- Body of a floating, spring-set disc brake that parks a swinging arm. Two per machine, 120 a year.
- Datum: pad axis and the lower face of the disc. The disc is 6 mm thick and its rim lies 16 mm beyond the pad axis.
- Pivot: a 16 mm pin, 138 mm beyond the pad axis and 1 mm above the datum face, square to the arm's radius. It sits in two lugs with 56 mm between them.
- A fixed friction pad, 29.8 mm across and 9 mm thick, bears on the disc's upper face.
- A brake cylinder with an M36 × 1.5 nose pushes a second such pad from below.
- Clamping force 2,400 N. Braking drags the body along the pin with 1,920 N.
- Nothing may stand higher than 31 mm above the datum face.
- Dry hall, some dust.

The body has to stay stiff under 2,400 N and slip between lugs 56 mm apart. I saw a block of 6061-T6, 188 × 54 × 54 mm, and mill the jaw; a casting would need a pattern. That leaves 1 mm a side at the lugs.

The slot is 18 mm high, 6 mm clear of the disc on both faces, so the body can float as the pads wear. Its round end lies 15 mm beyond the rim and spreads the stress at the root. The upper jaw is 16 mm thick: 2,400 N on a 22 mm lever gives about 23 MPa.

The fixed pad sits in a flat pocket 3 mm deep, so the drag is not left to the glue. The lower jaw is 20 mm thick for a long M36 thread. The pivot is reamed through the full 54 mm, which keeps the pressure from the 265 N·m of drag near 34 MPa.

The part in FreeCAD (millimetres):

```python
"""Caliper. The pad axis stands at x = 184, and the lower face of the disc lies at z = -8."""

import FreeCAD as App
import Part
from FreeCAD import Vector

PAD_X = 184
PAD_D = 29.8
CALIPER_X, CALIPER_W, CALIPER_Z, CALIPER_SLOT = (157, 345), 54, (-34, 20), (206, -14, 4)
CALIPER_PIVOT = (322, -7)
BRAKE_NOSE = (36, 1.5)
JAW_T = CALIPER_SLOT[1] - CALIPER_Z[0]
PIN_D = 16
Y, Z = Vector(0, 1, 0), Vector(0, 0, 1)


def block(xs, ys, zs):
    return Part.makeBox(xs[1] - xs[0], ys[1] - ys[0], zs[1] - zs[0], Vector(xs[0], ys[0], zs[0]))


def slot(x, end, y, width, low, high):
    """A slot along x with a round end, cut across y."""
    a, b = Vector(x, y, low), Vector(end, y, low)
    c, d = Vector(end, y, high), Vector(x, y, high)
    tip = Vector(end + (high - low) / 2, y, (low + high) / 2)
    wire = Part.Wire([
        Part.LineSegment(a, b).toShape(),
        Part.Arc(b, tip, c).toShape(),
        Part.LineSegment(c, d).toShape(),
        Part.LineSegment(d, a).toShape(),
    ])
    return Part.Face(wire).extrude(Y * width)


def hole(body, d, depth, point, way=Z):
    return body.cut(Part.makeCylinder(d / 2, depth, Vector(*point), way))


def make_caliper():
    half, (throat, low, high) = CALIPER_W / 2, CALIPER_SLOT
    body = block(CALIPER_X, (-half, half), CALIPER_Z)
    body = body.cut(slot(CALIPER_X[0], throat, -half, CALIPER_W, low, high))
    body = hole(body, PAD_D + 0.2, high + 3 - CALIPER_Z[0], (PAD_X, 0, CALIPER_Z[0]))
    body = hole(body, BRAKE_NOSE[0], JAW_T, (PAD_X, 0, CALIPER_Z[0]))  # M36 x 1.5
    body = hole(body, PIN_D, CALIPER_W, (CALIPER_PIVOT[0], -half, CALIPER_PIVOT[1]), Y)
    return body.removeSplitter()


result = make_caliper()
Part.show(result)
```
